This part ends the folding section of a drone's arm and turns in a fork on the hub side. From the joint face, on the arm's axis, the 30 mm arm tube starts 10 mm outboard. The fork is 12 mm wide, with ears rounded to 8 mm about a 6 mm pin that lies 10 mm below the axis; its floor is 8.3 mm behind the pin and stops the arm at 90° down. Inside the fork go a 1.6 mm washer and disc springs, 12.5 mm across and 3 mm high when pressed, and on the far side a 0.5 mm washer under the pin's head, 5.9 mm from the middle. A locking sleeve with a 37.9 mm bore pulls inward on a shoulder 11 mm outboard. Its 33.2 mm lip, 4.5 mm long, must slide 31.5 mm back along the part. Three leads pass 5 mm above the axis. Thrust gives 36.8 N m; 1,200 a year.

The sleeve's lip has to go on over the outboard end, which rules out a clamp lug, so the tube is bonded into a smooth socket: 33 mm outside, 30.2 mm bore, 46 mm deep. A 3.3 mm hole below takes a rivet that keeps the tube from turning, and whose head stops the sleeve.

The body is turned from 7075, and the tongue is milled. A 37.8 mm flange, 11 mm long, gives the sleeve its shoulder. The tongue is 10.8 mm wide. A 12.7 mm pocket in one side holds springs and washer, and leaves 6.4 mm of width on the pin. While the sleeve is tight, it carries the thrust and spares the loose pin. If it slackens, thrust pulls on the pin with about 36.8 / 0.026 = 1.4 kN, or 37 MPa of bearing pressure.

The pin's bore is 6.1 mm, loose enough for the sleeve to shut the faces. Recesses 8.4 mm deep clear the 8 mm ears. The heel is cut flat 8.3 mm below the pin, to meet the fork's floor. The way for the leads opens above.

CAD program (FreeCAD, mm):

```python
"""Outer hinge."""

import math

import FreeCAD as App
import Part
from FreeCAD import Vector

LEAD_IN = 0.4
ARM_D = 30
INNER_WALL = 1.2
ARM_BORE = ARM_D - 2 * INNER_WALL
SLIDE_FIT = 0.2
SOCKET_D = 33
WEB = 10
OUTER_L, FLANGE_L = 56, 11
SPIGOT_D = 37.8
OUTER_WAY = 1.5
WAY_CORNER = 4.5
WAY_EDGE = 0.8
PIN_Z, KNUCKLE_R = -10, 8
TONGUE_W, RECESS_DEPTH, RECESS_TOP, RECESS_CORNER = 10.8, 8.4, -0.3, 3
FORK_W = 12
FORK_DEPTH = 8.3
PIN_RUN = 6.1  # free in the tongue, so that the sleeve always shuts the faces
DISCS_FITTED = 3
WASHER_T = 1.6
POCKET_D = 12.7
POCKET_FLOOR = -FORK_W / 2 + WASHER_T + DISCS_FITTED
OUTER_RIVET = (3.2, 6.7, 0.45, 1.3)
RIVET_PLAY = 0.1
SLEEVE_LIP_L = 4.5
SLEEVE_TRAVEL, LIP_END = 31.5, FLANGE_L + SLEEVE_LIP_L
OUTER_RIVET_X = LIP_END + SLEEVE_TRAVEL + OUTER_RIVET[1] / 2


def rod(d, start, end, y=0, z=0):
    """A cylinder along X."""
    return Part.makeCylinder(d / 2, end - start, Vector(start, y, z), Vector(1, 0, 0))


def cross_rod(d, x, z, start, end):
    """A cylinder along Y."""
    return Part.makeCylinder(d / 2, end - start, Vector(x, start, z), Vector(0, 1, 0))


def turned(points):
    """A profile of (length, diameter) points, revolved about X."""
    outline = [Vector(at, 0, d / 2) for at, d in points]
    face = Part.Face(Part.makePolygon(outline + outline[:1]))
    return face.revolve(Vector(0, 0, 0), Vector(1, 0, 0), 360)


def mouth(d, at, way):
    """The lead-in of a bore that opens at a point and runs that way."""
    return Part.makeCone(d / 2 + LEAD_IN, d / 2, LEAD_IN, at, way)


OUTER_RIVET_HOLE = OUTER_RIVET[0] + RIVET_PLAY


def wire_way(floor, x, grow=0):
    """The bore of the arm's tube on the hub side, less the segment that carries the hinge."""
    bore_r, corner_r = ARM_BORE / 2 + grow, WAY_CORNER + grow
    # centre of the corner rounding, tangent to the floor and to the bore
    cz = floor + WAY_CORNER
    cy = math.sqrt((ARM_BORE / 2 - WAY_CORNER) ** 2 - cz ** 2)
    end = math.atan2(cz, cy)
    mid = (end - math.pi / 2) / 2

    low = (cy, floor - grow)
    bend = (cy + corner_r * math.cos(mid), cz + corner_r * math.sin(mid))
    high = (bore_r * math.cos(end), bore_r * math.sin(end))
    low_r, bend_r, high_r = [Vector(x, y, z) for y, z in (low, bend, high)]
    low_l, bend_l, high_l = [Vector(x, -y, z) for y, z in (low, bend, high)]
    return Part.Wire([
        Part.LineSegment(low_l, low_r).toShape(),
        Part.Arc(low_r, bend_r, high_r).toShape(),
        Part.Arc(high_r, Vector(x, 0, bore_r), high_l).toShape(),
        Part.Arc(high_l, bend_l, low_l).toShape(),
    ])


def flared_way(floor):
    """The wires' way through the hinge half, with its chamfered rim."""
    section = wire_way(floor, WAY_EDGE)
    way = Part.Face(section).extrude(Vector(WEB + 1, 0, 0))
    rim = Part.makeLoft([section, wire_way(floor, 0, WAY_EDGE)], True, True)
    return [way, rim]


def knuckle():
    """The round that stands half out of a joint face, whichever way the face looks."""
    rib = cross_rod(2 * KNUCKLE_R, 0, PIN_Z, -SPIGOT_D / 2, SPIGOT_D / 2)
    return rib.common(rod(SPIGOT_D, -KNUCKLE_R - 1, KNUCKLE_R + 1))


OUTER_SKIN = [(OUTER_L, SOCKET_D - 0.7), (OUTER_L - 0.6, SOCKET_D), (FLANGE_L, SOCKET_D), (FLANGE_L, SPIGOT_D - 2 * LEAD_IN), (FLANGE_L - LEAD_IN, SPIGOT_D), (0, SPIGOT_D)]


def ear_recesses():
    """Room for the inner half's ears, on both sides of the tongue."""
    size = SPIGOT_D / 2 + RECESS_CORNER
    recesses = []
    for y in (-TONGUE_W / 2 - size, TONGUE_W / 2):
        box = Part.makeBox(2 * WEB, size, size, Vector(RECESS_DEPTH - 2 * WEB, y, RECESS_TOP - size))
        corners = [e for e in box.Edges if e.BoundBox.XLength > 1]
        recesses.append(box.makeFillet(RECESS_CORNER, corners))
    return recesses


half = turned([(OUTER_L, 0), *OUTER_SKIN, (0, 0)])
half = half.fuse(knuckle()).removeSplitter()

cuts = [rod(ARM_D + SLIDE_FIT, WEB, OUTER_L), mouth(ARM_D + SLIDE_FIT, Vector(OUTER_L, 0, 0), Vector(-1, 0, 0))]
cuts += flared_way(OUTER_WAY)
cuts += ear_recesses()
cuts.append(Part.makeBox(2 * OUTER_L, SPIGOT_D, WEB, Vector(-OUTER_L, -SPIGOT_D / 2, PIN_Z - FORK_DEPTH - WEB)))
cuts += [cross_rod(PIN_RUN, 0, PIN_Z, POCKET_FLOOR, TONGUE_W), cross_rod(POCKET_D, 0, PIN_Z, -TONGUE_W, POCKET_FLOOR)]
cuts += [
    mouth(POCKET_D, Vector(0, -TONGUE_W / 2, PIN_Z), Vector(0, 1, 0)),
    mouth(PIN_RUN, Vector(0, TONGUE_W / 2, PIN_Z), Vector(0, -1, 0)),
]
cuts.append(Part.makeCylinder(OUTER_RIVET_HOLE / 2, ARM_D / 2, Vector(OUTER_RIVET_X, 0, -SOCKET_D / 2 - ARM_D / 4)))

for tool in cuts:
    half = half.cut(tool)

result = half.removeSplitter()
Part.show(result)
```
